A spray wand hangs under each rear motor of our drone and is swung aside by hand for transport. This part carries its pivot.

Datum: the pivot axis, y along it towards the wand, z up. Above, the motor clamp ends in four bosses, one round each bolt, with flat 12 mm faces at z = 49; between them it stands at least 3.5 mm clear. Its four M6 bolts, at (±35, ±30), pass through your part and must not lose tension. The wand's 50 mm knuckle, with a 1 mm rubber washer of 44 mm, starts at y = 17. An M8 bolt runs through, and its knob's 22 mm washer seats at y = -23.

The wand must stop 90° either side of plumb. For this the knuckle has two lugs from y = 18 to 54, reaching 33 mm from the axis; at the end of travel a lug's face stands upright, 9.8 mm from the axis. Allow for a person leaning on the wand with 100 N, 250 mm from the pivot. Wet with pesticide. 6,000 a year.

Glass-filled nylon resists the chemicals, and one moulding can be plate, pivot and stop together. Nylon creeps under a bolt, though, so the 4 mm top plate has 9.3 mm holes for steel sleeves that carry the clamping force past it.

Below the plate is a rounded box with 3 mm walls, 4.5 mm behind the friction face, open at the back. A tube through it takes the M8 bolt's squeeze from the knob's seat to a flat 48 mm friction face at y = 17.

The stop is a block 20 mm wide above the knuckle, so a lug meets its side at 90° either way. Leaning puts 25 N·m on it, or about 830 N at 30 mm. The block is hollowed to keep its walls even, and still bends at only 8 MPa. Slides form the friction face and the pocket.

CAD program (FreeCAD, mm):

```python
"""Wand bracket."""

import math

import FreeCAD as App
import Part
from FreeCAD import Vector

SIDES = (1, -1)
WAND_X = -15
CLAMP_PITCH = (70, 60)
CLAMP_BOLTS = [(WAND_X + i * CLAMP_PITCH[0] / 2, j * CLAMP_PITCH[1] / 2) for i in SIDES for j in SIDES]
CAP_BOSS_Z = -30
PIVOT_Z = -79
BRACKET_R, BRACKET_FACES, BRACKET_PLATE, LIMITER_D = 27, (-23, 17), 4, 9
KNUCKLE_D = 50
WAND_STOP = (20, 19)


def level(z):
    return App.Placement(Vector(0, 0, z), App.Rotation())


def flank(y):
    """Sketch axes X and Z; it looks along -Y."""
    return App.Placement(Vector(0, y, 0), App.Rotation(Vector(1, 0, 0), 90))


def narrowing(amount, taper):
    return abs(amount) * math.tan(math.radians(taper))


def discs(plane, d, amount, taper=0, points=((0, 0),)):
    solids = []
    for x, y in points:
        base, axis = Vector(x, y, 0), Vector(0, 0, amount)
        if taper:
            solid = Part.makeCone(d / 2, d / 2 - narrowing(amount, taper), abs(amount), base, axis)
        else:
            solid = Part.makeCylinder(d / 2, abs(amount), base, axis)
        solids.append(solid.transformed(plane.toMatrix()))
    return solids


def rectangle(width, height, r, point, z):
    x, y = point
    if not r:
        corners = [Vector(x + i * width / 2, y + j * height / 2, z)
                   for i, j in ((1, 1), (-1, 1), (-1, -1), (1, -1))]
        return Part.makePolygon(corners + corners[:1])
    arcs = []
    for i, j, angle in ((1, 1, 0), (-1, 1, 90), (-1, -1, 180), (1, -1, 270)):
        centre = Vector(x + i * (width / 2 - r), y + j * (height / 2 - r), z)
        arcs.append(Part.makeCircle(r, centre, Vector(0, 0, 1), angle, angle + 90))
    edges = []
    for arc, following in zip(arcs, arcs[1:] + arcs[:1]):
        start = arc.valueAt(arc.LastParameter)
        end = following.valueAt(following.FirstParameter)
        edges += [arc, Part.makeLine(start, end)]
    return Part.Wire(edges)


def pads(plane, width, height, r, amount, taper, point=(0, 0)):
    inset = narrowing(amount, taper)
    near = rectangle(width, height, r, point, 0)
    far = rectangle(width - 2 * inset, height - 2 * inset, r - inset if r else 0, point, amount)
    return Part.makeLoft([near, far], True, True).transformed(plane.toMatrix())


def bracket_outline(y, inset, top, draft=0):
    """Outline in the XZ plane at y, with every side moved inwards by draft."""
    r = BRACKET_R - inset
    a = math.radians(2)
    lean = math.atan2(r + 1.7 - r * math.cos(a), top + r * math.sin(a))
    x = r + 1.7 - draft * (math.tan(lean) + 1 / math.cos(lean))
    z = top - draft
    r -= draft
    left = Vector(-r * math.cos(a), y, -r * math.sin(a))
    right = Vector(r * math.cos(a), y, -r * math.sin(a))
    keel = Part.Arc(left, Vector(0, y, -r), right).toShape()
    return Part.Wire([
        keel,
        Part.makeLine(right, Vector(x, y, z)),
        Part.makeLine(Vector(x, y, z), Vector(-x, y, z)),
        Part.makeLine(Vector(-x, y, z), left),
    ])


top, (back, face) = CAP_BOSS_Z - PIVOT_Z, BRACKET_FACES
stop = (0, top - BRACKET_PLATE + 0.5 - WAND_STOP[1] / 2)

bracket = Part.Face(bracket_outline(-30, 0, top)).extrude(Vector(0, 60, 0))
bracket = bracket.common(
    pads(level(top), 80, face - back - 1, 0, -top - BRACKET_R - 1, 0.7, (0, (face + back) / 2))
)

plate = pads(level(top), CLAMP_PITCH[0] + 16, CLAMP_PITCH[1] + 16, 8, -BRACKET_PLATE, 2)
boss = discs(flank(face), KNUCKLE_D - 2, 2.5)
wand_stop = pads(flank(face - 2), *WAND_STOP, 0, -18, 0.6, stop)  # the knuckle's lugs meet it
bracket = bracket.multiFuse([plate, wand_stop] + boss).removeSplitter()

pocket = pads(flank(face + 16), WAND_STOP[0] - 6, WAND_STOP[1] - 4, 1, 16, 1, (0, stop[1] + 1))
bracket = bracket.cut(pocket)

depth = face - back - 4.5
cavity = Part.makeLoft([
    bracket_outline(back, 3, top - BRACKET_PLATE),
    bracket_outline(back + depth, 3, top - BRACKET_PLATE, narrowing(depth, 0.7)),
], True, True)
bracket = bracket.cut(cavity)

bracket = bracket.multiFuse(discs(flank(face), 16.5, face - back, 0.7)).removeSplitter()
bracket = bracket.cut(discs(flank(back), 8.9, back - face + 3, 0.55))
bracket = bracket.cut(discs(flank(face), 8.3, 3))
bracket = bracket.cut(
    discs(level(top), LIMITER_D + 0.3, -BRACKET_PLATE, 1, [(x - WAND_X, y) for x, y in CLAMP_BOLTS])
)

result = bracket.removeSplitter()
Part.show(result)
```
